- The front bulkhead of a 14.5 kg drone: it carries the engine and closes the fuselage.
- Datum: the thrust line at the bulkhead's front face.
- Engine: four M5 bolts on a 70 by 70 mm square about the datum. Engine, silencers and propeller weigh about 2.2 kg, centred some 80 mm ahead. Allow 6 g and 200 N of thrust.
- Shell: its inner face is an oval about 165 by 155 mm at the datum, reaching 70.5 mm up and 84.5 mm down, and widening aft by about 7 degrees at the sides and 10 above and below. Above 50 mm up, this face belongs to a hatch that lifts off.
- A tray behind has two tabs, 16 by 3 mm, at 17 mm each side and 60.5 mm down.
- Throttle rod, 3 mm: 28 mm to port, 46 mm up, rising 2.3 mm in use. Its 6 mm sleeve must pass at assembly.
- Fuel fitting, M10: 17 mm to starboard, 46 mm up.
- Sensor lead in a 10 mm bush: 12 mm to port, 44 mm down.
- Petrol and oil reach the front. 200 a year.

At 6 g the engine's weight is 130 N at 80 mm, or 10.4 N m. Over bolt rows 70 mm apart that is 74 N a bolt, and thrust adds 50 N. Birch plywood carries this easily and bonds well to the shell along its edge. Under the hatch the edge gets no glue.

Bonded nuts take the bolts. Their barrels are 6.8 mm long and sit in 7 mm holes. A 6 mm board would leave them standing out in front, under the engine's seats, so I use 9 mm.

The router cuts the outline and bevels the edge in steps to the shell's flare, which gives glue contact over the full thickness. The tray's slots have round ends, as the 3 mm cutter leaves them, and are long enough for the square tabs.

The throttle slot is 8 mm wide for the sleeve and 11 mm high for the rod's rise. The fuel fitting has a 10.2 mm hole and the sensor's bush a 10 mm one. Paint keeps fuel out of the wood; bond faces are masked.

The model, in FreeCAD:

```python
"""Firewall. Its edge is bevelled to the flare of the nose.

The origin is on the thrust line at the back face: x to port, y up, z forward. The front face is z = 9.
"""

import math
import FreeCAD as App
import Part
from FreeCAD import Vector

SIDES = (1, -1)
GLUE = 0.1
PLAY = 0.2  # tab in slot, tube in rib, frame in shell
PLY_3 = 3
PLY_9 = 9
HULL = [(160, 84, -86, 72, 0, 2.7, 2.5), (250, 95, -102, 87, 5, 3.1, 3.0), (375, 100, -114, 97, 10, 3.4, 3.2),
        (520, 100, -117, 90, 10, 3.6, 3.2), (700, 88, -101, 76, 10, 4, 3.2), (800, 78, -89, 76, 10, 4, 3.3),
        (900, 68, -76, 71, 10, 4, 3.4), (1100, 48, -53, 59, 12, 4, 3.4), (1300, 31, -32, 48, 14, 4, 3.4),
        (1500, 14, -19, 37, 12, 4, 3.4)]
NOSE_Y = HULL[0][0]
HULL_WALL = 1.5
SEAM_DRAFT = 0.06  # the halves lean 3.4 degrees at the seam
LINING = HULL_WALL + GLUE  # what is bonded inside the shell lies this far in
FIREWALL_BACK = NOSE_Y + PLY_9
TRAY_Z = -59
TAB = 16
INNER_TAB_X = 17
SHELF_Z = 11
ARM_R = 20
ARM_TOP = 17
THROTTLE_SERVO = (76, 490, SHELF_Z)
BALL_FOOT = 5
ROD_END_BALL = (7.94, 6)
MOUNT_PITCH = 70
CARB_Y = 92
CARB_Z = 63
LEVER_R = 14
LEVER_X = 18
FILTER_AT = (-17, 46)
FILTER_D = 10
SENSOR_HOLE = (12, -44)
SENSOR_HOLE_D = 10


def sin(angle):
    return math.sin(math.radians(angle))


def cos(angle):
    return math.cos(math.radians(angle))


def blend(rows, s):
    """The row at s, on curves that pass through the given rows and never overshoot them."""
    rates = [[(v - u) / (b[0] - a[0]) for u, v in zip(a, b)] for a, b in zip(rows, rows[1:])]
    slopes = [rates[0], *([2 * p * q / (p + q) if p * q > 0 else 0 for p, q in zip(a, b)] for a, b in zip(rates, rates[1:])), rates[-1]]
    if not rows[0][0] <= s < rows[-1][0]:
        end = 0 if s < rows[0][0] else -1
        return [a + p * (s - rows[end][0]) for a, p in zip(rows[end], slopes[end])]
    k = max(i for i, r in enumerate(rows) if r[0] <= s)
    h = rows[k + 1][0] - rows[k][0]
    t = (s - rows[k][0]) / h
    return [(1 + 2 * t) * (1 - t) ** 2 * a + t * (1 - t) ** 2 * h * p + t * t * (3 - 2 * t) * b + t * t * (t - 1) * h * q
            for a, b, p, q in zip(rows[k], rows[k + 1], slopes[k], slopes[k + 1])]


def curve(points):
    spline = Part.BSplineCurve()
    spline.interpolate(Points=points, Parameters=[float(k) for k in range(len(points))])
    return spline.toShape()


ENGINE_BOLTS = [(a * MOUNT_PITCH / 2, b * MOUNT_PITCH / 2) for a in SIDES for b in SIDES]


def hull_point(y, turn):
    """A point of the fuselage's skin at y, laid flat as x and z."""
    _, half, keel, crown, mid, above, below = blend(HULL, y)
    c, s = abs(cos(turn)), sin(turn)
    n, high = (above, crown - mid) if s > 0 else (below, mid - keel)
    r = (c ** n + abs(s) ** n) ** (-1 / n)
    return Vector(half * r * c, mid + (high - SEAM_DRAFT * half * r * c) * r * s, 0)


def flat_section(y, inset):
    """The fuselage's outline at y, inset from the skin, laid flat as x and z."""
    points = []
    for k in range(-8, 9):
        turn = k * 90 / 8
        along = (hull_point(y, min(turn + 0.5, 90)) - hull_point(y, max(turn - 0.5, -90))).normalize()
        point = hull_point(y, turn) + Vector(-along.y, along.x, 0) * inset
        points.append(point - along * (point.x / along.x) if abs(k) == 8 else point)
    return Part.Wire([curve(points), curve([Vector(-p.x, p.y, p.z) for p in reversed(points)])])


def throttle_rod_at(y):
    """Where the throttle's rod passes, as x and z."""
    near = Vector(*THROTTLE_SERVO) + Vector(-ARM_R, 0, ARM_TOP + BALL_FOOT)
    far = Vector(LEVER_X + ROD_END_BALL[1] / 2, CARB_Y, CARB_Z - LEVER_R)
    way = far - near
    point = near + way * ((y - near.y) / way.y)
    return round(point.x), round(point.z)


def hole(x, y, radius):
    return Part.makeCylinder(radius, PLY_9, Vector(x, y, 0))


def slot(a, b, radius):
    """A round-ended slot through the plate; a and b are the centres of its ends."""
    along = (b - a).normalize() * radius
    side = Vector(-along.y, along.x, 0)
    outline = Part.Wire([
        Part.LineSegment(a - side, b - side).toShape(),
        Part.Arc(b - side, b + along, b + side).toShape(),
        Part.LineSegment(b + side, a + side).toShape(),
        Part.Arc(a + side, a - along, a - side).toShape(),
    ])
    return Part.Face(outline).extrude(Vector(0, 0, PLY_9))


BOND_M5 = (5, 8, 17, 1.2, 6.8)

sections = []
for z in (0, PLY_9):
    section = flat_section(FIREWALL_BACK - z, LINING)
    sections.append(section.translated(Vector(0, 0, z)))
firewall = Part.makeLoft(sections, True, True)

cuts = [hole(x, y, BOND_M5[4] / 2 + GLUE) for x, y in ENGINE_BOLTS]

rod_x, rod_y = throttle_rod_at(FIREWALL_BACK)
rod = Vector(rod_x, rod_y + 1, 0)
rod_reach = Vector(0, (11 - 8) / 2, 0)
cuts.append(slot(rod - rod_reach, rod + rod_reach, 8 / 2))

cuts.append(hole(*FILTER_AT, FILTER_D / 2 + GLUE))
cuts.append(hole(*SENSOR_HOLE, SENSOR_HOLE_D / 2))

tab_reach = Vector((TAB - 0.5) / 2, 0, 0)
for s in SIDES:
    tab = Vector(s * INNER_TAB_X, TRAY_Z - PLY_3 / 2, 0)
    cuts.append(slot(tab - tab_reach, tab + tab_reach, (PLY_3 + PLAY) / 2))

result = firewall.cut(cuts)
Part.show(result)
```
